The filler neck of the drone's spray tank passes between the two right-hand landing legs, and the tank's right side has to rest there. Design the piece that carries it.

Datum: the neck's axis where it crosses the plane of the legs, at right angles. The neck is 84 mm across. The legs are 18 mm tubes, parallel, 58 mm to either side. The tank's wall begins 19 mm inboard of the plane. Under the neck, 13.5 mm outboard of the plane, there is an M3 thread whose face lies 43 mm below the axis.

The tank is hung first; the legs then come up from below with this piece already on them. A hard landing drives the tank down along the legs with 350 N. Spilt pesticide runs over everything here. One per craft, 10,000 a year.

Because the legs arrive from below, the support must be open at the top. It is a cradle that wraps 126° of the neck's underside, with 0.15 mm of play, and it hangs between two collars on the legs.

The collars sit 26 mm below the neck's axis and are 22 mm long. Each is slit and closed by an M3 bolt and nut. Half of 350 N is 175 N a leg; at a friction of 0.2 that needs about 440 N of bolt pull, which an M3 gives easily. The 18 mm seats are drilled after moulding so that they grip all round.

A web 3.6 mm thick joins cradle and collars. A lug below takes one screw into the neck, which stops the tank from lifting or sliding off.

PA6-GF30 resists the spills and lets one moulding, with slides for the collars, do it all.

CAD program (CadQuery, mm):

```python
"""Tank saddle, drawn on its side: y points up along the legs, z outboard along the neck."""

import math
import cadquery as cq

SEAT_PLAY, SEAT_DRAFT, DRILL_STOCK = 0.1, 0.55, 0.5  # moulded seats for tubes
COLLAR_WALL, COLLAR_L, SLIT, EAR_OUT, BOLTED_HALF = 2.5, 22, 1.5, 5.5, 7.5
M3_FREE = 3.4
LEG_D = 18
LEG_Y = 58
SPOUT_D = 84
SADDLE_SCREW = 13.5
SADDLE_DROP = 26
INSERT_FLANGE = 1


def tan(angle):
    return math.tan(math.radians(angle))


def tiers(length, width, levels, r):
    """A rounded rectangle lofted through (set back, height) levels."""
    sections = [
        cq.Sketch()
        .rect(length - 2 * back, width - 2 * back)
        .vertices()
        .fillet(r)
        .moved(cq.Location(cq.Vector(0, 0, z)))
        for back, z in levels
    ]
    return cq.Workplane("XY").placeSketch(*sections).loft(ruled=True)


def collar():
    """A slit collar along y, with its ears toward -x."""
    half = COLLAR_L / 2
    ring = cq.Workplane("XZ").circle(LEG_D / 2 + COLLAR_WALL).extrude(half, both=True)

    x0, x1 = -LEG_D / 2 - EAR_OUT - 4, -LEG_D / 4
    back = BOLTED_HALF * tan(1)
    ears = tiers(x1 - x0, 8, [(back, -BOLTED_HALF), (0, 0), (back, BOLTED_HALF)], 3)
    ears = ears.translate(((x0 + x1) / 2, 0, 0))

    # the seat is drilled out to the leg, which leaves the lead-in at each mouth
    r = LEG_D / 2
    mouth = (LEG_D - DRILL_STOCK + SEAT_PLAY) / 2 + half * tan(SEAT_DRAFT) + 0.4
    lead = mouth - r
    seat = (
        cq.Workplane("XY")
        .polyline([(0, -half), (mouth, -half), (r, lead - half), (r, half - lead), (mouth, half), (0, half)])
        .close()
        .revolve(360, (0, 0, 0), (0, 1, 0))
    )

    reach = r + 11
    slit = (
        cq.Workplane("XZ")
        .center(-reach / 2, 0)
        .rect(reach, SLIT)
        .extrude(half, both=True, taper=-SEAT_DRAFT)
    )
    screw = cq.Workplane("XY").center(-r - EAR_OUT, 0).circle(M3_FREE / 2).extrude(12, both=True)
    return ring.union(ears).cut(seat).cut(slit).cut(screw)


r = SPOUT_D / 2 + 0.15
lug = -SPOUT_D / 2 - INSERT_FLANGE

saddle = (
    cq.Workplane("XZ")
    .polyline([(r + 0.15, -7), (r + 3.3, -7), (r + 3.5, 0), (r + 3.3, 7), (r + 0.15, 7), (r, 0)])
    .close()
    .revolve(360, (0, 0, 0), (0, 1, 0))
    .intersect(cq.Workplane("XY").center(0, -39.5).rect(120, 41).extrude(8, both=True, taper=1))
)

web = (
    cq.Workplane("XY")
    .polyline([(-48, -20), (-48, -33), (-22, -56), (22, -56), (48, -33), (48, -20)])
    .close()
    .extrude(1.8, both=True, taper=1)
    .cut(cq.Workplane("XY").circle(r + 1.5).extrude(2, both=True))
)
saddle = saddle.union(web)

lug_h = SADDLE_SCREW + 5.5
lug_pad = tiers(12, 5.3, [(0, 0), (lug_h * tan(0.6), lug_h)], 1).translate((0, lug - 2.55, 0))
saddle = (
    saddle.union(lug_pad)
    .cut(cq.Workplane("XZ", origin=(0, lug + 1, SADDLE_SCREW)).circle(M3_FREE / 2).extrude(8))
    .cut(cq.Workplane("XZ", origin=(0, lug - 4.6, SADDLE_SCREW)).circle(6.4 / 2).extrude(2))
)

leg_collar = collar()
saddle = saddle.union(leg_collar.translate((-LEG_Y, -SADDLE_DROP, 0))).union(
    leg_collar.rotate((0, 0, 0), (0, 0, 1), 180).translate((LEG_Y, -SADDLE_DROP, 0))
)

result = saddle
```
